In each of a cleaning robot's two wheel drives this part takes up to 0.44 N m from a plastic worm wheel and passes it to the output gear, turning 4.25 times as fast as that gear, at about 250 rpm in grease; 100,000 are needed a year. From its lower end, the output gear lies between 0.1 and 5.6 mm, with 51 teeth of module 0.8, 20 degrees and a profile shift of −0.25, at a centre distance of 25.2 mm; the worm wheel is pressed on from 8.4 mm up, and its moulded socket, 3.8 mm deep, can take any outline. It turns on a fixed 3 mm pin in two bought bronze bushes, 5 mm outside and 4 mm long.

A ratio of 4.25 on 51 teeth means 12 teeth, and 12 teeth of module 0.8 fit the centre distance exactly. So few would be undercut, so the profile is shifted out by 0.25, against the gear's −0.25.

At 0.44 N m the tooth force is 0.44 / 0.0048 = 92 N. On 5.5 mm of width, with a form factor of about 0.3, that bends the tooth at 70 MPa, which suits hardened sintered steel.

The teeth run the full 12.2 mm. Their upper 3.8 mm press into the worm wheel's socket and carry the torque by shape, so there is no key or knurl. One section from end to end is also what a powder press makes most simply.

The 5 mm bore takes a bush at each end and leaves 1.5 mm of steel under the tooth roots. It is honed after hardening, so that both bushes line up on the pin.

The model, in build123d:

```python
"""Pinion."""

import math
from build123d import *

DRAFT = 1
SPUR_M = 0.8
PINION_TEETH = 12
SHIFT, PINION_TOPPING = 0.25, 0.1  # the pinion's profile is shifted out and the gear's in, against undercut
PRESSURE_ANGLE, BACKLASH = 20, 0.06  # off the teeth of each spur wheel
WORM_Z, WORM_WHEEL_W = 45, 5
PINION_Z, SPLINE_L = 34.1, 3.8  # the pinion's teeth go so far into the worm wheel
BUSH_D = 5
PINION_L = WORM_Z - WORM_WHEEL_W / 2 + SPLINE_L - PINION_Z


def polar(radius, angle, x=0):
    return x + radius * math.cos(math.radians(angle)), radius * math.sin(math.radians(angle))


def slope(height, angle=DRAFT):
    return abs(height) * math.tan(math.radians(angle))


def peg(d, z0, z1, draft=DRAFT, mode=Mode.ADD):
    """A round boss or hole, d across at z0, that narrows toward z1."""
    ends = (d / 2, d / 2 - slope(z1 - z0, draft))[:: 1 if z1 > z0 else -1]
    with Locations((0, 0, (z0 + z1) / 2)):
        return Cone(*ends, abs(z1 - z0), mode=mode) if draft else Cylinder(d / 2, abs(z1 - z0), mode=mode)


def bore(d, z0, z1, draft=0, lead=0):
    """A hole from its mouth at z0, with a lead-in chamfer."""
    peg(d, z0, z1, draft, Mode.SUBTRACT)
    if lead:
        peg(d + 2 * lead, z0, z0 + math.copysign(1.2 * lead, z1 - z0), 45, Mode.SUBTRACT)


def involute(module, teeth, pitch_d=None, backlash=BACKLASH, shift=0, topping=0):
    """Outline of a gear, with a tooth on +X."""
    r = (pitch_d or module * teeth) / 2
    base, tip, root = r * math.cos(math.radians(PRESSURE_ANGLE)), r + (1 + shift) * module - topping, r - (1.25 - shift) * module
    roll = lambda radius: math.degrees(math.tan(a := math.acos(min(1, base / radius))) - a)
    half = lambda radius: 90 / teeth + math.degrees((slope(module, PRESSURE_ANGLE) * shift - backlash / 2) / r) + roll(r) - roll(radius)
    foot = base if base > root + 0.1 else root
    with BuildSketch() as outline:
        with BuildLine():
            for k in range(teeth):
                a = 360 * k / teeth
                for side in (-1, 1):
                    ThreePointArc(*[polar(radius, a + side * half(radius)) for radius in (foot, (foot + tip) / 2, tip)])
                    if foot > root:
                        Line(polar(root, a + side * half(foot)), polar(foot, a + side * half(foot)))
                ThreePointArc(polar(tip, a - half(tip)), polar(tip, a), polar(tip, a + half(tip)))
                ThreePointArc(polar(root, a + half(foot)), polar(root, a + 180 / teeth), polar(root, a + 360 / teeth - half(foot)))
        make_face()
    return outline.sketch


def pinion_outline(thinner=0):
    return involute(SPUR_M, PINION_TEETH, backlash=BACKLASH + thinner, shift=SHIFT, topping=PINION_TOPPING + thinner / 2)


with BuildPart() as pinion:
    extrude(pinion_outline().faces(), PINION_L)
    bore(BUSH_D, 0, PINION_L)

result = pinion.part
```
